- Closes the rear of a drone's welded frame, between two side rails of 41.3 mm square aluminium tube.
- The rails' inner faces are 237.45 mm apart. The part's centre line lies 26 mm ahead of their rear ends, level with them.
- A rotor arm joins each rail from outside, almost opposite this part. Each rotor lifts up to 250 N, 501 mm outboard of the part's end.
- Four cover brackets sit on top, each on two 4 mm rivets. From the middle of the part, the rivets are at x = ±35 mm, 7.1 mm behind and 5.9 mm ahead of the centre line, and at x = ±60 mm, 7.9 mm behind and 5.1 mm ahead.
- Outdoors, in water spray.
- 200 a year.

The two arms try to bend this part upward at both ends: 250 N x 501 mm = 125 N m. I use the rails' own section, 41.3 mm square 6061-T6 tube, so that top and bottom faces run flush and the weld goes all round.

A 2 mm wall is enough. The weakest sections are at x = ±35 and ±60 mm, where two rivet holes open the top wall: about 3,420 mm³, so 37 MPa. At the welds, where heat softens the metal, it is 32 MPa.

The ends are sawn square to 237.45 mm. Eight 4.1 mm holes go through the top wall only, so the bottom stays whole. They also let air out during welding, and no separate vent is needed. The part is powder coated with the finished frame.

The model, in build123d:

```python
"""Rear member."""

import math
from collections import namedtuple
from build123d import *

Z = Vector(0, 0, 1)
SIDES = (-1, 1)
CORNERS = [(-1, -1), (1, -1), (-1, 1), (1, 1)]  # front left, front right, rear left, rear right
Bore = namedtuple("Bore", "at way d depth pitch blind reamed", defaults=(0, False, False))  # a hole: mouth, direction, size; with a pitch it is tapped
RIVET_HOLE = 4.1


def tan(a): return math.tan(math.radians(a))


def frame(origin, z=Z, x=None):
    """A place with its z along z."""
    return Location(Plane(origin, x_dir=x, z_dir=z))


def plain(at, way, d, depth, **more):
    return Bore(Vector(at), Vector(way), d, depth, **more)


ARM_Z = 490
BOX = 41.275
BOX_WALL = 2
BOX_R = 1
FRAME_TOP = ARM_Z + BOX / 2
RAIL_OUT = 160
RAIL_IN = RAIL_OUT - BOX
FRONT_MEMBER_Y, BAY_MEMBER_Y, REAR_MEMBER_Y = -301, (-117, 112), 348
RIVET_NUT_HOLE = 6
HATCH_HALF = 128
HATCH_FRONT = -290
HATCH_REAR = 101
HATCH_EAR = 6
HATCH_SCREWS = [(s * (HATCH_HALF + HATCH_EAR), y) for s in SIDES for y in (-270, -195, -105, -20, 65)] + [(x, y) for x in (-88, 0, 88) for y in (HATCH_FRONT - HATCH_EAR, HATCH_REAR + HATCH_EAR)]
BATTERY_Y = 208
CAGE_RIVETS = (-38, -26, 26, 38)
CAGE_RIVET_X = 128
DRAFT = 4
SKIRT_Z = 469
FRONT_PLAN = [(80, -377), (94, -368), (120, -366), (186, -328), (227, -272), (177, -196), (168, -140)]
REAR_PLAN = [(172, 270), (187, 294), (173, 386), (105, 428)]
SHORT_RIVETS = (20, 33)
LONG_RIVETS = (70, 83)


def wall_seat(point, inward, rim, level=FRAME_TOP):
    """The place of a cover bracket: on top of the frame or hatch, at the cover's outer face, x inward."""
    inward = Vector(inward).normalized()
    return frame(Vector(*point, level) + inward * ((level - rim) * tan(DRAFT)), Z, inward)


SIDE_A, SIDE_B = Vector(FRONT_PLAN[-2]), Vector(FRONT_PLAN[-1])
SIDE_MID, SIDE_IN = (SIDE_A + SIDE_B) / 2, Z.cross(SIDE_B - SIDE_A)
FRONT_SEATS = [wall_seat((s * SIDE_MID.X, SIDE_MID.Y), (s * SIDE_IN.X, SIDE_IN.Y), SKIRT_Z) for s in SIDES]
REAR_SEATS = [wall_seat((sx * (60 if sy < 0 else 35), REAR_PLAN[0 if sy < 0 else -1][1]), (0, -sy), SKIRT_Z) for sx, sy in CORNERS]
DECK_RIVETS = [(s * 127, y) for s in SIDES for y in (-290, -190, -60, 50)] + [(s * 45, y) for s in SIDES for y in BAY_MEMBER_Y]
HANGER_X = 30
HANGER_RIVETS = (-304, -290)


def drill(holes):
    """Cuts the holes into the piece that is being built. A blind thread has three pitches of core hole under it."""
    for hole in holes:
        add(Solid.make_cylinder(hole.d / 2, hole.depth + 1.5, Plane(hole.at - hole.way * 1.5, z_dir=hole.way)), mode=Mode.SUBTRACT)
        if hole.pitch and hole.blind:
            add(Solid.make_cylinder((hole.d - hole.pitch) / 2, hole.depth + 3 * hole.pitch, Plane(hole.at, z_dir=hole.way)), mode=Mode.SUBTRACT)


def spot(place, x=0, y=0, z=0):
    return (place * Pos(x, y, z)).position


BRACKET_RIVETS = [spot(seat, x) for seat in FRONT_SEATS for x in SHORT_RIVETS] + [spot(seat, x) for seat in REAR_SEATS for x in LONG_RIVETS]
CAGE_RIVET_SPOTS = [Vector(s * CAGE_RIVET_X, BATTERY_Y + y, FRAME_TOP) for s in SIDES for y in CAGE_RIVETS]
HANGER_RIVET_SPOTS = [(s * HANGER_X, y) for s in SIDES for y in HANGER_RIVETS]


def rivet_holes(x, y, half_x, half_y):
    """The rivet holes in the top and bottom walls of the frame tube whose middle is at x, y."""
    spots = [(p.X, p.Y, 1, RIVET_HOLE) for p in BRACKET_RIVETS + CAGE_RIVET_SPOTS] + [(*p, -1, RIVET_HOLE) for p in DECK_RIVETS + HANGER_RIVET_SPOTS] + [(*p, 1, RIVET_NUT_HOLE) for p in HATCH_SCREWS]
    return [plain((u - x, v - y, s * BOX / 2), Z * -s, d, BOX_WALL + 2) for u, v, s, d in spots if abs(u - x) < half_x and abs(v - y) < half_y]


FRONT_MEMBER_HOLES, BULKHEAD_HOLES, REAR_MEMBER_HOLES = (rivet_holes(0, y, RAIL_IN, BOX / 2) for y in (FRONT_MEMBER_Y, BAY_MEMBER_Y[1], REAR_MEMBER_Y))
plane = Plane.YZ.offset(-RAIL_IN)
length = 2 * RAIL_IN
holes = REAR_MEMBER_HOLES
wall = BOX_WALL

with BuildPart() as tube:
    with BuildSketch(plane):
        RectangleRounded(BOX, BOX, BOX_R)
        Rectangle(BOX - 2 * wall, BOX - 2 * wall, mode=Mode.SUBTRACT)
    extrude(amount=length)
    drill(holes)

result = tube.part
```
